At the elbow of a welding robot, flat leads roll in a loop inside a drum, and the drum's rear must be shut against dust once they are laid in. The rear rim is 172 mm across flats, an octagon with one corner left square, and has four M4 threads, evenly spaced on an 80 mm radius about the drum's axis; seen from behind, one lies 22.5° anticlockwise from the square corner. Liquid gasket seals the joint at the rim. A 54 mm tube turns ±190° on that axis and ends 4.5 mm behind the rim. The welding hose enters the tube there and moves about. The leads' edges slide on whatever closes the drum. The arm lifts this piece with every move; 5,000 are needed a year.

A flat plate does all of it: its inner face is the smooth wall that the leads slide on. I make it 5 mm thick, so that it just covers the end of the turning tube. In 5052 aluminium it weighs about 0.3 kg, where steel would be 0.9 kg.

The outline follows the rim, square corner included, and is laser-cut together with a 58 mm hole. That leaves 2 mm round the tube for a felt ring, which keeps dust out without gripping the tube. The four screw holes are countersunk for M4. The sinks are 2.2 mm deep, so more than half the plate stays under each head, and nothing stands proud to chafe the hose. With no bends and no milling, one cut and four sinks give the part its shape.

CAD program (CadQuery, mm):

```python
"""Drum cover. The drum's axis runs along x, at y = 0 and z = 200; the rim is at x = 80, and the rear looks toward -x."""

import cadquery as cq

ELBOW_OFFSET = 200
CLEARANCE = {3: 3.4, 4: 4.5, 5: 5.5, 6: 6.6, 8: 9, 10: 11, 16: 18}

DRUM_BACK = 75
DRUM_HALF = 86
DRUM_CUT = 50
DRUM_HOLE = 58
COVER_SEAT = DRUM_BACK + 5
LEAD = 2.23  # ISO 10642


def drum_outline(half):
    """An octagon, with one corner left square for the entry of the leads."""
    a, b = half, half - DRUM_CUT
    return [(a, -b), (a, b), (b, a), (-b, a), (-a, b), (-a, -a), (b, -a)]


def make_drum_cover():
    centre = (DRUM_BACK, 0, ELBOW_OFFSET)
    return (
        cq.Workplane("YZ", origin=centre)
        .polyline(drum_outline(DRUM_HALF))
        .close()
        .extrude(COVER_SEAT - DRUM_BACK)
        .edges("|X")
        .fillet(5)
        .copyWorkplane(cq.Workplane("ZY", origin=centre))
        .circle(DRUM_HOLE / 2)
        .cutThruAll()
        # countersunk and painted over
        .polarArray(80, 90 - 22.5, 360, 4)
        .cskHole(CLEARANCE[4], CLEARANCE[4] + 2 * LEAD, 90)
    )


result = make_drum_cover()
```
